- Base on which a battery pack is strapped inside a combat robot that may end upside down.
- Datum: centre of the tray's underside, on a flat 3 mm floor; x across, y along the pack.
- Pack: 88 × 116 × 48 mm, 1.3 kg, on a glued foam cushion of 84 × 100 mm.
- Two straps, 20 × 1.5 mm, go round pack and tray at y ±32. They may not pass outside the floor.
- Four M4 × 8 screws come up through the floor at x ±36, y ±48, and must not reach the foam.
- Load: 13 N on the straps when inverted, with knocks on top.
- Keep it light.
- Two a year.

The straps have to pass under the tray yet stay above the floor. So the underside has two grooves, 21 mm wide and 2 mm deep, in which a 1.5 mm strap lies free and cannot wander along the pack.

Milled 6061-T6 plate, 5 mm thick, leaves 3 mm over each strap. The thickness also suits the screws: 3 mm of floor and 5 mm of tray use up all 8 mm, so their ends come level with the top and not into the foam. The M4 threads are cut in the tray itself, as nuts would stand under the pack.

The plate is 88 × 108 mm, as wide as the pack, so the straps run straight up its sides. A window of 72 × 34 mm between the grooves takes out weight where nothing is fastened.

The model, in FreeCAD:

```python
"""Battery tray."""

import FreeCAD as App
import Part
from FreeCAD import Vector

POCKET_R = 5.5
PACK = (88, 116, 48)
TRAY, TRAY_WINDOW, TRAY_HOLES = (PACK[0], 108, 5), (72, 34), (72, 96)  # the straps pass under it, inside the armour
STRAP_Y = 32
STRAP_GROOVE = (21, 2)
WINDOW_R = 5


def grid(x, y):
    return [(i * x / 2, j * y / 2) for i in (-1, 1) for j in (-1, 1)]


def rounded_box(x, y, z, r):
    box = Part.makeBox(x, y, z, Vector(-x / 2, -y / 2, 0))
    return box.makeFillet(r, [e for e in box.Edges if e.BoundBox.ZLength > z / 2])


tray = rounded_box(*TRAY, WINDOW_R)
cuts = [rounded_box(*TRAY_WINDOW, TRAY[2], POCKET_R)]
for x, y in grid(*TRAY_HOLES):
    cuts.append(Part.makeCylinder(2, TRAY[2], Vector(x, y, 0)))
for y in (-STRAP_Y, STRAP_Y):
    cuts.append(Part.makeBox(TRAY[0], *STRAP_GROOVE, Vector(-TRAY[0] / 2, y - STRAP_GROOVE[0] / 2, 0)))

result = tray.cut(cuts).removeSplitter()
Part.show(result)
```
